Small free-running wheels between a robot's tyres stop kerb edges from striking the hull. This part is the outer web and rim of such a wheel. Distances run outward from the hull's side. It joins an aluminium hub, 55 mm in diameter from 43 to 50 mm out. A rubber tread ring with a 234 mm bore, 20 mm wide, is bonded round it from 23 to 43 mm. A flat 2 mm plate, centred 22 mm out, closes the back and fits inside the rim. It is welded to the rim and to the hub, which is 46 mm in diameter there, and two 4 mm holes in it vent and drain the space within. The neighbouring tyres begin at 58 mm. In a skid under half the robot the tread, 155 mm from the axle, takes 640 N radially and 450 N sideways. It runs in mud and water. The yearly number is 120.

Web and rim in one dish save a weld under the tread. At 120 a year a spinning former pays, where a press tool would not. The sheet is 2 mm 5052-H32, which spins and welds well and stands up to wet.

The dish is 234 mm in diameter and 27 mm deep, from 21 to 48 mm out, so 10 mm remain to the tyres. Its outer corner has a 5 mm radius. That leaves a 22 mm cylindrical rim for the 20 mm tread. The 55.2 mm bore slips over the hub for welding.

With the back plate it forms a closed drum. The side load's 450 × 0.155 = 70 N m becomes a couple between two webs 25 mm apart, 2,800 N each in its own plane. The radial load, 11 mm from the back plate, adds 640 × 11 / 25 = 280 N to the dish. Across the hub that is 3,080 / (55 × 2) = 28 MPa.

The 450 N itself also bends the webs, about 225 N each. For a plate held at hub and rim that gives 0.16 × 225 = 36 N mm per mm at the hub, or 6 × 36 / 2² = 54 MPa. Together that is 82 MPa, where 5052 softened by welding may yield from 65 MPa. So the surface can yield a little in the worst skid. The whole section holds: its full plastic moment is 65 × 2² / 4 = 65 N mm per mm, and 36 / 65 + (28 / 65)² = 0.74, where it would give way at 1. The hub weld is the place to look for cracks in service.

The model, in CadQuery:

```python
"""Idler disc. The web's outer face, 48 mm out from the hull's side, lies at z = 0, and z runs inward, toward the hull."""

import cadquery as cq

IDLER_DISC = 234
IDLER_DEEP = 27
IDLER_T = 2
IDLER_HUB = 55
BEND = 3  # inner radius of the bent sheet

bore = IDLER_HUB / 2 + 0.1
rim = IDLER_DISC / 2
corner = BEND + IDLER_T

disc = (
    cq.Workplane("XZ")
    .moveTo(bore, 0)
    .lineTo(rim - corner, 0)
    .tangentArcPoint((rim, corner), relative=False)
    .lineTo(rim, IDLER_DEEP)
    .lineTo(rim - IDLER_T, IDLER_DEEP)
    .lineTo(rim - IDLER_T, corner)
    .tangentArcPoint((rim - corner, IDLER_T), relative=False)
    .lineTo(bore, IDLER_T)
    .close()
    .revolve(360, (0, 0, 0), (0, 1, 0))
)

result = disc
```
